Five identical posts guard the glass of a small lamp and tie its lower ring to its upper one. At 2,000 lamps, that is 10,000 posts a year.

- The rings' facing surfaces are 48 mm apart.
- Lower ring: 2.5 mm thick, with a 3.3 mm hole countersunk at 90 degrees to 5 mm on the underside. Another part seats there, so nothing may stand proud.
- Upper ring: 4.5 mm thick, with a 3.3 mm hole counterbored from above, 4 mm wide and 1.6 mm deep. A sheet edge passes over it, so stay below the top surface.
- The posts are on a 23.4 mm radius. A collar of 21.25 mm radius stands just inside them.
- When the lamp is forced open, 3 N m twists one ring against the other.
- The posts are in full view, and are never taken out.

Permanent, flush ends in plain holes call for riveting, so the post is a shouldered rod whose ends are upset in place. C260 brass suits this, as free-cutting brass tends to crack when it is headed cold.

The body is 4 mm thick, 0.15 mm clear of the collar, and 48 mm long between square shoulders that set the distance between the rings.

The lower tenon spreads into the 5 mm countersink and ends flush. The upper one forms a head 4 mm wide and 1.2 mm high, which stays 0.4 mm below the surface. The counterbore guides the punch. Both tenons swell to fill their 3.3 mm holes.

The twist puts 3000 / (23.4 x 5) = 25.6 N on each post. Held at both ends, it sees 25.6 x 24 / 3.53 = 174 MPa at the tenon, so the rod must be in a drawn temper.

The model, in OpenSCAD:

```openscad
// Pillar. As riveted: the tenons have swelled to fill their holes.

$fn = 96;

FLANGE_T = 2.5;
PILLAR_D = 4;
PILLAR_L = 48;
TENON_HOLE = 3.3;
PEEN_D = 5;
// the head is upset in a counterbore, which guides the punch, and ends below the upper ring's top surface
HEAD_D = 4;
HEAD_H = 1.2;
HEAD_SUNK = 0.4;
FLOOR_T = 4.5;

// A half section through these [diameter, height].
module half_section(places) {
    polygon([for (p = places) [p[0] / 2, p[1]]]);
}

sink = (PEEN_D - TENON_HOLE) / 2;
foot = -FLANGE_T;
head = PILLAR_L + FLOOR_T - HEAD_SUNK;

rotate_extrude()
    half_section([
        [0, foot], [PEEN_D, foot], [TENON_HOLE, foot + sink], [TENON_HOLE, 0], [PILLAR_D, 0],
        [PILLAR_D, PILLAR_L], [TENON_HOLE, PILLAR_L], [TENON_HOLE, head - HEAD_H],
        [HEAD_D, head - HEAD_H], [HEAD_D, head], [0, head]
    ]);
```
